Design the pin for a mast roller on a reach truck, 200 a year. It mounts on a 15 mm plate with an upright notch 24 mm wide, whose half-round bottom lies on the roller's axis, and with three 11 mm holes 30 mm in front of, behind and below that axis. Measured from the plate's face, the roller's inner ring, 35 mm bore and 22 mm wide, starts at 22.5 mm behind 2 mm of shims, and a retaining disc is drawn against the ring's far end by an M8 screw. The roller pushes sideways with 12 kN, 17 kN at worst, 42 mm from the plate. The pin and its roller are put in and taken out from above; around the axis there is room for 90 mm diameter, up to 20 mm from the plate.

The pin can't be welded, because it must come out with its roller. A flange of 84 mm diameter spreads the load over the plate. It's 14 mm thick and tapped for three M10 screws, which come through the plate from the far side. A 23.8 mm spigot, 8 mm long, rests in the notch and takes the push directly.

All of it is turned from one bar of C45. A 48 mm collar ends 20.5 mm from the plate, where the shims begin. The seat is 34.98 mm in diameter, a sliding fit for the ring. Its worst stress is at the collar: 17 kN × 21.5 mm = 366 Nm, over 4,200 mm³, or 87 MPa.

The seat ends 3 mm short of the ring's far end. The retaining disc therefore clamps the ring and never bottoms on the pin. The M8 thread in its end is 18 mm deep.

The part in FreeCAD (millimetres):

```python
"""Top stub."""

import FreeCAD as App
import Part
from FreeCAD import Vector

MAST_T = 15
OUTER_X = 376
INNER_X = 307
ROLLER_BORE = 35
ROLLER_RING = 22
ROLLER_SHIM = 2
PAD_T = 9
SIDE_PLAY = 0.5
ROLLER_STACK = ROLLER_SHIM + ROLLER_RING + PAD_T + SIDE_PLAY
STUB_COLLAR = OUTER_X - MAST_T - INNER_X - ROLLER_STACK
STUB_D, STUB_SEAT, STUB_HOLE, STUB_SPIGOT = 48, ROLLER_SHIM + ROLLER_RING - 3, 24, 8
TOP_FLANGE, TOP_STUB_HOLES = (84, 14), [(-30, 0), (30, 0), (0, -30)]
PITCH = {3: 0.5, 4: 0.7, 5: 0.8, 6: 1, 8: 1.25, 10: 1.5, 12: 1.75, 16: 2}


def half_section(profile):
    """The half section of a round piece about z, from (diameter, z) corners."""
    points = [Vector(d / 2, 0, z) for d, z in profile]
    return Part.Face(Part.makePolygon(points + points[:1]))


def holes(shape, z, spots, d, depth):
    """Round holes from height z; a negative depth runs downward."""
    direction = Vector(0, 0, 1 if depth > 0 else -1)
    for x, y in spots:
        shape = shape.cut(Part.makeCylinder(d / 2, abs(depth), Vector(x, y, z), direction))
    return shape


def blind_taps(shape, z, spots, m, depth):
    """Blind tapped holes, drilled three pitches past the thread."""
    shape = holes(shape, z, spots, m, depth)
    return holes(shape, z, spots, round(m - PITCH[m] + 0.01, 1), depth + 3 * PITCH[m] * (1 if depth > 0 else -1))


SLIDING = -0.02


def stub(collar, flange=(), seat=STUB_SEAT):
    """A roller's stub: its spigot stands in the plate below z = 0, and the retaining disc's screw goes into its end."""
    spigot, d, end = STUB_HOLE - 0.2, ROLLER_BORE + SLIDING, collar + seat
    profile = half_section([
        (0, -STUB_SPIGOT),
        (spigot - 2, -STUB_SPIGOT),
        (spigot, 1 - STUB_SPIGOT),
        (spigot, 0),
        *(flange or [(STUB_D, 0)]),
        (STUB_D, collar),
        (d, collar),
        (d, end - 1),
        (d - 2, end),
        (0, end),
    ])
    pin = profile.revolve(Vector(0, 0, 0), Vector(0, 0, 1), 360)
    return blind_taps(pin, end, [(0, 0)], 8, -18)


d, t = TOP_FLANGE
flanged = stub(STUB_COLLAR, [(d, 0), (d, t), (STUB_D, t)])
flanged = holes(flanged, 0, TOP_STUB_HOLES, 10, t)

result = flanged
Part.show(result)
```
